An AC servo motor of 60 mm square frame, built 100,000 times a year, needs the tube that holds its stator, passes on its heat and carries 3.82 N m to the front flange, at up to 100 °C. Measured back from its front end, it takes a 53 mm flange spigot with O-ring, a steel stator 55.07 mm across from 16.2 to 70.8 mm (put in from the rear), and at 86.5 mm a shield with a 56 mm spigot and O-ring; a 1.5 mm spring pin clocks each end, 12.5 and 27.7 mm off centre. M3 screws run right through at four of the eight points 16.3 and 26.3 mm off centre and reach 2.5 mm in from the rear at the other four, M5 screws with 8.5 mm heads pass outside on a 70 mm circle, and the top takes two M2.5 screws at 73 mm, 8 mm either side, an M3 earth screw at 67.1 mm, 6.9 mm aside, and three 1.7 mm cores entering behind the stator.

Most of the outer shape runs lengthwise, so this is an extrusion in 6063-T6: the eight 3.4 mm screw channels and the four corner reliefs come with the section. Each relief has a 4.5 mm radius round its M5 axis, 0.25 mm clear of the head.

The bore steps from 53 to 55 mm at 16.2 mm, which makes the shoulder that the stator stops against. Behind it the bore opens to 56 mm, so the stator slides in freely until its seat. The 0.07 mm shrink fit loses about 0.05 mm when the tube is 80 K warmer, so the joint also needs retaining compound.

Walls at the middle of each flat are 2.5 mm over the stator and 2 mm at the rear. Both mouths flare by 0.5 mm over 1.4 mm, about 20 degrees, to lead the O-rings in. The cores enter through a slot 14 mm across and 6 mm long, centred at 78.5 mm, clear of the stator. Pin holes are 5 mm deep.

The part in CadQuery (millimetres):

```python
"""Housing. z = 0 is its front end, the tube runs toward -z, and +y is the top.

SHIELD_AT, STACK_AT, WINDOW_AT and POWER_BOX_AT are measured from the front flange's mounting face, FLANGE_T ahead of z = 0;
EARTH_AT and POWER_SCREW_X are measured from the middle of the power box, at POWER_BOX_AT.
"""

import math
import cadquery as cq

FRAME = 60
FLANGE_T = 7.5
SHIELD_AT = -94
HOUSING_L = -SHIELD_AT - FLANGE_T
FLAT_HALF, RELIEF_R, LOBE_R = 18, 4.5, 1  # flat of a side, relief round a mounting screw, blends
PORT = (16.3, 26.3)  # screw port in each of the eight lobes
M3 = 3
M3_CLEAR = 3.4
M25 = 2.5
BOLT_CIRCLE = 70
BOLT = BOLT_CIRCLE / 2 * math.cos(math.radians(45))
DOWEL = (-12.5, -27.7)
DOWEL_D = 1.5
DOWEL_IN = 5
SMALL_SPIGOT, LARGE_SPIGOT = 53, 56
MOUTH_FLARE, MOUTH_L = 0.5, 1.4  # 20 degree lead-in for an O-ring, ISO 3601-2
WINDOW_AT, WINDOW_L, WINDOW_W = -86, 14, 6  # way for the power cores
SHEET = 0.35
SHEETS = 156
STACK, STACK_AT = SHEETS * SHEET, -23.7
STATOR_D = 55
BOX_SCREW_Y = 8
POWER_BOX_AT = -78
POWER_SCREW_X = -2.5
EARTH_AT = (3.4, 6.9)


def polar(radius, angle):
    return radius * math.cos(math.radians(angle)), radius * math.sin(math.radians(angle))


def around(points, count):
    """Points (x, y), repeated evenly round the axis."""
    turns = [polar(1, 360 * k / count) for k in range(count)]
    return [(x * c - y * s, x * s + y * c) for c, s in turns for x, y in points]


def body_corners():
    """The square section with its four corner reliefs."""
    side, wall = FRAME / 2, BOLT - RELIEF_R
    shoulder = side - (wall - FLAT_HALF)
    return around([(side, FLAT_HALF), (shoulder, wall), (wall, wall), (wall, shoulder), (FLAT_HALF, side)], 4)


def in_relief(edge):
    """Whether an edge is the inner corner of a relief, on a diagonal of the square."""
    center = edge.Center()
    return abs(abs(center.x) - abs(center.y)) < 1e-3


def mouth(bore, z, way):
    """The lead-in of a bore that takes an O-ring, from its face at z."""
    return [(bore / 2 + MOUTH_FLARE, z), (bore / 2, z + way * MOUTH_L)]


TIE_PORTS = around([(-PORT[0], PORT[1])], 4)
COVER_PORTS = around([PORT], 4)
POWER_SCREWS = [(POWER_SCREW_X, -BOX_SCREW_Y), (POWER_SCREW_X, BOX_SCREW_Y)]


def housing_bore():
    """The stepped bore from the rear end: shield's seat, stator's seat, flange's seat."""
    front, rear = STACK_AT + FLANGE_T, STACK_AT + FLANGE_T - STACK
    return [*mouth(LARGE_SPIGOT, -HOUSING_L, 1), (LARGE_SPIGOT / 2, rear - 1), (STATOR_D / 2, rear), (STATOR_D / 2, front), (SMALL_SPIGOT / 2, front), *mouth(SMALL_SPIGOT, 0, -1)[::-1]]


body = cq.Workplane("XY").polyline(body_corners()).close().extrude(-HOUSING_L)
body = body.edges("|Z").filter(lambda e: not in_relief(e)).fillet(LOBE_R)
body = body.edges("|Z").filter(in_relief).fillet(RELIEF_R)

bore = (
    cq.Workplane("XZ")
    .polyline([(0, -HOUSING_L), *housing_bore(), (0, 0)])
    .close()
    .revolve(360, (0, 0, 0), (0, 1, 0))
)

ports = (
    cq.Workplane("XY")
    .pushPoints(TIE_PORTS + COVER_PORTS)
    .circle(M3_CLEAR / 2)
    .extrude(-HOUSING_L)
)

power_openings = (
    cq.Workplane("ZX", origin=(0, FRAME / 2, 0))
    .pushPoints([(WINDOW_AT + FLANGE_T, 0)])
    .slot2D(WINDOW_L, WINDOW_W, 90)
    .pushPoints([(POWER_BOX_AT + FLANGE_T + x, y) for x, y in POWER_SCREWS])
    .circle(M25 / 2)
    .pushPoints([(POWER_BOX_AT + FLANGE_T + EARTH_AT[0], EARTH_AT[1])])
    .circle(M3 / 2)
    .extrude(-FRAME / 4)
)

dowels = (
    cq.Workplane("XY")
    .pushPoints([(*DOWEL, 0), (*DOWEL, -HOUSING_L)])
    .cylinder(2 * DOWEL_IN, DOWEL_D / 2)
)

result = body.cut(bore).cut(ports).cut(power_openings).cut(dowels)
```
